Gripping plate for a head that lifts cartons by their sides. Two face each other: one slides, one is fixed. Both should be the same piece. Datum: the mounting face above and the plane of the plate's back.

- Mounting: two seats 260 mm apart, centred 58 mm from the back plane on the carton side, each with four M6 threads on a 35 mm square. That is the sliding one; the fixed one sits on a single bar across both places, with only the outer two threads of each square, 295 mm apart.
- A cylinder rod with an M16 thread pushes the sliding one with 1,178 N, 40 mm below the mounting face.
- Cartons are 372 mm long, 305 mm wide and 297 mm high, up to 35 kg, and are held by the 372 mm sides.
- The plate must enter a 13 mm gap between cartons with a 5 mm rubber pad on it, and must not touch the cartons beside it.
- The head accelerates at 3 m/s², so mass counts.
- 48 a year.

The 13 mm gap rules. After the 5 mm pad, a 6.35 mm plate leaves 1.65 mm of play, so that is the thickness.

One bend gives both faces: a gripping plate 305 mm high and a 90 mm lip that bolts under the seats. It is S235, laser-cut and bent at an 8 mm inside radius. At 350 mm wide it is shorter than a carton, so it stays clear of the neighbours.

Fifteen windows of 70 x 34 mm take off 1.7 kg. They also set the weakest section, the top row, where 140 mm of width remains. The grip puts about 120 N m there, and over 0.94 cm³ that is 127 MPa, just over half of yield. Under full grip the tip can spring out by more than the 1.65 mm of play and press on the next carton, so that must be tested.

A 17 mm hole takes the rod. On the fixed jaw it stays empty, as do the four inner screw holes, the price of having one part.

The part in build123d (millimetres):

```python
"""Jaw."""

from build123d import *

THIN = 3.04
SHEET = 4.76
GAUGE = 6.35
BEND_R = {THIN: 4, SHEET: 6, GAUGE: 8}  # inside radius for each thickness
CLEAR = {6: 6.6, 8: 9, 10: 11, 12: 13.5}  # clearance holes


def grid(xs, ys):
    return [(x, y) for x in xs for y in ys]


def both(v, about=0):
    return about - v, about + v


def row(first, pitch, count):
    return [first + pitch * k for k in range(count)]


def centred(pitch, count, about=0):
    return row(about - pitch * (count - 1) / 2, pitch, count)


def shifted(points, *centres):
    return [(x + u, y + v) for u, v in centres for x, y in points]


BLOCK_HOLES = grid(both(17.5), both(17.5))
ROD_END = 16
JAW_H = 305
JAW_LIP = 90
JAW_BLOCK = 58
JAW_W = 350
JAW_RAIL_Y = 130
JAW_WINDOW = (70, 34)
JAW_WINDOW_X = centred(108, 3)
JAW_WINDOW_Z = row(-275, 46, 5)
ROD_DROP = 40
JAW_FOLD = [(GAUGE / 2, -JAW_H), (GAUGE / 2, -GAUGE / 2), (JAW_LIP, -GAUGE / 2)]
JAW_HOLES = shifted(BLOCK_HOLES, *grid(both(JAW_RAIL_Y), [JAW_BLOCK]))


def folded(fold, thickness, xs):
    """Sheet bent square along x, from xs[0] to xs[1]; fold is its middle line in y and z."""
    points = [Vector(p) for p in fold]
    ways = [(b - a).normalized() for a, b in zip(points, points[1:])]
    lefts = [Vector(-w.Y, w.X) * thickness / 2 for w in ways]
    offsets = [lefts[0], *(a + b for a, b in zip(lefts, lefts[1:])), lefts[-1]]
    with BuildPart() as sheet:
        with BuildSketch(Plane.YZ.offset(xs[0])) as section:
            with BuildLine():
                Polyline(*(p + o for p, o in zip(points, offsets)), *(p - o for p, o in zip(points[::-1], offsets[::-1])), close=True)
            make_face()
            for p, o, a, b in zip(points[1:], offsets[1:], ways, ways[1:]):
                turn = a.cross(b).Z
                fillet(section.vertices().sort_by_distance(p + o * turn)[0], BEND_R[thickness])
                fillet(section.vertices().sort_by_distance(p - o * turn)[0], BEND_R[thickness] + thickness)
        extrude(amount=xs[1] - xs[0], dir=(1, 0, 0))
    return sheet.part


def pierce(plane, d, points, depth=20):
    """Round holes through what lies within depth of the plane, in the part that is being built."""
    with Locations(*(plane * Pos(*p) for p in points)):
        Cylinder(d / 2, 2 * depth, mode=Mode.SUBTRACT)


with BuildPart() as jaw:
    add(folded(JAW_FOLD, GAUGE, both(JAW_W / 2)))
    with BuildSketch(Plane.XZ):
        with Locations(*grid(JAW_WINDOW_X, JAW_WINDOW_Z)):
            RectangleRounded(*JAW_WINDOW, 8)
    extrude(amount=-GAUGE, mode=Mode.SUBTRACT)
    pierce(Plane.XZ, ROD_END + 1, [(0, -ROD_DROP)])
    pierce(Plane.XY, CLEAR[6], JAW_HOLES)

result = jaw.part
```
